A small gear motor turns a stirrer inside the drone's seed chamber. Motor and stirrer must draw out together from outside, without taking the chamber apart. Design the piece that holds them in the wall.

Datum: the motor's front face, with the chamber inward. The wall's outer face lies 10 mm outward of it, with a 27.9 mm round port and pilot holes for 2.9 mm tapping screws 18.5 mm to either side. Outside the wall, the housing's floor runs on 14 mm below the motor's axis.

The motor is sealed, 22 mm round and 54 mm long, and weighs 80 g. It has a 12 mm boss, 2 mm high, and four M2.5 threads, 4 mm deep, on a 17 mm circle. The stirrer's 10 mm arbor starts 2.4 mm inward of the face; its comb starts 14 mm inward. Torque peaks at 0.5 N m. Seed dust must stay in. We build 100 a year.

The piece is a plug with a flange. It carries the motor and, through it, the stirrer, so two screws free the whole drive. At 100 a year it is printed in PA12, which is tough and forms pocket, web and ears in one go.

The plug is 27.6 mm round, 0.3 mm under the port, with a chamfered nose to find its way in. Behind a 3 mm web, a 22.8 mm pocket takes the motor and leaves a 2.4 mm wall. The web has a 12.25 mm recess that centres the motor's boss, four 2.9 mm holes for its screws, and a 10.8 mm hole for the arbor. That leaves 0.4 mm round the arbor, which keeps most of the seed in; the sealed motor, its face screwed tight to the web, stops the dust that passes.

Outside, a 3 mm flange stops the plug and carries an ear at each side. The full 0.5 N m puts only 0.5 / 0.037 = 14 N on each ear screw.

The flange alone doesn't keep the dust in. To clear the floor, it is only 27 mm across above and below, 0.9 mm less than the port, and leaves the 0.15 mm gap round the plug open there. So the plug carries a 25 x 1.5 mm O-ring, in a groove 2 mm wide and 25.5 mm across its root, from 4 to 6 mm outward of the motor's face. The port squeezes the ring to 1.2 mm, which closes the gap all round, and 1.35 mm of wall is left under the groove.

The model, in CadQuery:

```python
"""Stirrer mount. It plugs the chamber's rear port, and draws out of it with motor and stirrer; z = 0 is the motor's face."""

import math
import cadquery as cq


def sin(angle):
    return math.sin(math.radians(angle))


def cos(angle):
    return math.cos(math.radians(angle))


def polar(r, angle):
    return r * cos(angle), r * sin(angle)


CLEAR = {2.5: 2.9, 3: 3.4, 4: 4.5, 5: 5.5}
LEAD = 0.5
PRINT_PLAY, SLIP_PLAY = 0.25, 0.4  # the first on the diameter of the boss's recess; the second off the plug's diameter, and all round motor and arbor
STIR_PORT = 28
STIR_WALL = 3
STIR_BOSS = 10
STIR_EAR = 18.5
STIR_EAR_R = 4
GROOVE_D, GROOVE_FROM, GROOVE_W = 25.5, 4, 2  # for an O-ring 25 x 1.5, which keeps the dust in: root, start and width
GEAR_MOTOR_D = 22
GEAR_MOTOR_PCD = 17
GEAR_MOTOR_BOSS = 12
GEAR_MOTOR_BOSS_H = 2
ARBOR_D = 10
GEAR_MOTOR_SCREWS = [polar(GEAR_MOTOR_PCD / 2, turn) for turn in range(45, 360, 90)]
STIR_EARS = [(STIR_EAR, 0), (-STIR_EAR, 0)]


def stirrer_flange(z, height, grow=0):
    """A plate drawn tight round the port's circle and the two ears."""
    r, ear_r = STIR_PORT / 2 + grow, STIR_EAR_R + grow / 4
    way = math.degrees(math.acos((r - ear_r) / STIR_EAR))
    x, y = polar(r, way)
    ear_x, ear_y = STIR_EAR + ear_r * cos(way), ear_r * sin(way)
    return (
        cq.Workplane("XY", origin=(0, 0, z))
        .moveTo(x, y)
        .threePointArc((0, r), (-x, y))
        .lineTo(-ear_x, ear_y)
        .threePointArc((-STIR_EAR - ear_r, 0), (-ear_x, -ear_y))
        .lineTo(-x, -y)
        .threePointArc((0, -r), (x, -y))
        .lineTo(ear_x, -ear_y)
        .threePointArc((STIR_EAR + ear_r, 0), (ear_x, ear_y))
        .close()
        .extrude(height)
    )


mount = (
    cq.Workplane("XY", origin=(0, 0, -STIR_WALL))
    .circle((STIR_PORT - SLIP_PLAY) / 2)
    .extrude(STIR_WALL + STIR_BOSS)
    .faces("<Z")
    .edges()
    .chamfer(LEAD)
)
groove = (
    cq.Workplane("XY", origin=(0, 0, GROOVE_FROM))
    .circle(STIR_PORT / 2)
    .circle(GROOVE_D / 2)
    .extrude(GROOVE_W)
)
mount = mount.cut(groove).union(stirrer_flange(STIR_BOSS, STIR_WALL, -LEAD))

# The motor's bore, with a lead at its mouth
mount = (
    mount.faces(">Z")
    .workplane(origin=(0, 0, 0))
    .circle(GEAR_MOTOR_D / 2 + SLIP_PLAY)
    .cutBlind(-(STIR_BOSS + STIR_WALL))
    .faces(">Z")
    .edges(cq.selectors.RadiusNthSelector(1))
    .chamfer(LEAD)
)

# The recess for the motor's boss
mount = (
    mount.faces(">Z")
    .workplane(offset=-(STIR_BOSS + STIR_WALL), origin=(0, 0, 0))
    .circle((GEAR_MOTOR_BOSS + PRINT_PLAY) / 2)
    .cutBlind(-(GEAR_MOTOR_BOSS_H + 0.2))
)

# Arbor, motor screws and ears
mount = (
    mount.faces(">Z")
    .workplane(origin=(0, 0, 0))
    .hole(ARBOR_D + 2 * SLIP_PLAY)
    .faces(">Z")
    .workplane(origin=(0, 0, 0))
    .pushPoints(GEAR_MOTOR_SCREWS)
    .hole(CLEAR[2.5])
    .faces(">Z")
    .workplane(origin=(0, 0, 0))
    .pushPoints(STIR_EARS)
    .hole(CLEAR[3])
)

result = mount
```
